This part closes a two-piece air piston from behind and clamps it onto the rod. Its rear face is the datum.

- Rod: M4 x 0.7 stud, threaded from 9 mm down to its tip at 3.2 mm. The smooth pilot of 3.97 mm before the thread ends at 10.4 mm.
- Front half: an 8 mm seat with its floor at 10.6 mm, where this part bears with 0.9 kN; its skirt ends at 5.1 mm.
- Ring magnet 12 x 8 x 3 mm, carried here from 5 to 8.1 mm.
- U-cup 16 x 10 x 2.6 mm; barrel bore 16 mm.
- It is tightened to 0.7 N m, reached only at its flat rear face. That face also strikes a rubber ring, 12.2 x 8 mm, with 0.85 kN.
- No air may pass along the thread, at up to 10 bar.

Four go into each of 200 units a year.

A through thread would need its own seal, so the thread is blind. The core hole goes 9.6 mm into a part 10.6 mm long and leaves a 1 mm floor. The stud still engages over 5.3 mm, more than its diameter. A recess of 4.2 mm at the mouth clears the end of the rod's pilot.

The hub is 7.9 mm across. It centres the magnet and enters the front half's 8 mm seat, so the clamping force runs through it and not through the magnet. The head has lands of 15.4 mm and a cup groove 10 mm at the root and 2.8 wide.

Hub, groove and thread are turned from 6061 bar in one chucking. Two holes of 1.5 mm, 2 deep, are then drilled in the rear face for a face spanner. On their 6.8 mm circle, 0.7 N m puts about 100 N on each pin.

The part in CadQuery (millimetres):

```python
"""Piston rear. Its hub carries the magnet, and is screwed and bonded onto the rod's stud."""

import math
import cadquery as cq

LEAD_IN = 0.3
STUD = 4
STUD_PITCH = 0.7
PISTON_D, FACE_L, LAND_L = 15.4, 1.2, 1
CUP_ID = 10
CUP_GROOVE_L = 2.8
HUB_D = 7.9
HUB_IN = 2.5
HUB_RECESS_D, HUB_RECESS_L = 4.2, 1
HUB_TAPPED, HUB_DRILLED = 8.5, 9.6  # blind, so that no air gets along the thread behind the seals
PIN_HOLE_D, PIN_HOLE_DEPTH, PIN_CIRCLE = 1.5, 2, 6.8  # for a face spanner
MAGNET_ROOM = 3.1
HALF_L = FACE_L + CUP_GROOVE_L + LAND_L
HUB_L = HUB_IN + MAGNET_ROOM


def drilling(d, depth):
    """A drilled hole from z = 0 up, with a point of 118 degrees."""
    tip = d / 2 / math.tan(math.radians(59))
    return (
        cq.Workplane("XZ")
        .polyline([(0, 0), (d / 2, 0), (d / 2, depth), (0, depth + tip)])
        .close()
        .revolve(360, (0, 0), (0, 1))
    )


def piston_half():
    """What both halves share, from the face that meets the buffer: land, cup groove, land."""
    return (
        cq.Workplane("XY")
        .circle(PISTON_D / 2)
        .extrude(FACE_L)
        .faces("<Z")
        .edges()
        .chamfer(LEAD_IN)
        .faces(">Z")
        .workplane()
        .circle(CUP_ID / 2)
        .extrude(CUP_GROOVE_L)
        .faces(">Z")
        .workplane()
        .circle(PISTON_D / 2)
        .extrude(LAND_L)
    )


piston = (
    piston_half()
    .faces(">Z")
    .workplane()
    .circle(HUB_D / 2)
    .extrude(HUB_L)
    .faces(">Z")
    .edges()
    .chamfer(LEAD_IN)
    .faces(">Z")
    .workplane()
    .hole(STUD - STUD_PITCH, HUB_DRILLED)
    .faces(">Z")
    .workplane()
    .hole(STUD, HUB_TAPPED)
    .faces(">Z")
    .workplane()
    .hole(HUB_RECESS_D, HUB_RECESS_L)
)
for s in (-1, 1):
    piston = piston.cut(drilling(PIN_HOLE_D, PIN_HOLE_DEPTH).translate((s * PIN_CIRCLE / 2, 0, 0)))

result = piston
```
